Each LED of an inspection drone's lamp sits in a 16.6 mm square pocket and needs a clear cover that keeps out dust and spray and survives knocks against tank walls. The pocket is centred on a flat metal face 28 mm wide and at least 27 mm long; on some faces one end is rounded, which takes 1.1 mm of that length, and five cooling slots, each 2.5 mm wide, cut 2.1 mm into the other end. Two M2 threads, 5 mm deep, lie 11.3 mm either side of the centre across the width, for M2x6 screws. The top of the LED is 3 mm below the face, and the metal can reach 100 °C before a cut-out opens. Sealant is allowed. The yearly need is 360.

At 100 °C acrylic is at its softening point, and glass would chip on a tank wall. Polycarbonate stands both the heat and the knocks, so I use 2 mm clear sheet.

The plate is 26 x 28 mm. It uses the full width of the face and stays inside its ends, and it overlaps the pocket by at least 4.7 mm all round for a bead of silicone. At a rounded end the plate's last 0.6 mm lies over the rounding, which leaves 4.1 mm of flat face for the bead. At a slotted end its last 1.6 mm lies over the slots, which leaves 3.1 mm, so the bead must stay inside them. Two 2.4 mm holes lie 22.6 mm apart. Between each hole and the pocket there is 1.8 mm of face, so the seal can run inside the screws. The M2x6 screws pass the 2 mm sheet and hold with 4 mm of thread.

The corners have a 3 mm radius, so none stands out sharp. With a flat outline and plain holes, laser cutting makes the part in one step, if with slightly browned edges, and 360 a year would not repay a mould.

CAD program (CadQuery, mm):

```python
"""Lamp window."""

import cadquery as cq

SIDES = (1, -1)  # either side of the centre, across the width
M2_CLEAR = 2.4
LAMP_W = 28
WINDOW_L = 26
WINDOW_T = 2
WINDOW_SCREW_Y = 11.3


def both_sides(*points):
    return [(x, side * y) for x, y in points for side in SIDES]


def make_lamp_window():
    return (
        cq.Workplane("XY")
        .box(WINDOW_L, LAMP_W, WINDOW_T, centered=(True, True, False))
        .edges("|Z")
        .fillet(3)
        .workplane(origin=(0, 0, 0))
        .pushPoints(both_sides((0, WINDOW_SCREW_Y)))
        .circle(M2_CLEAR / 2)
        .cutThruAll()
    )


result = make_lamp_window()
```
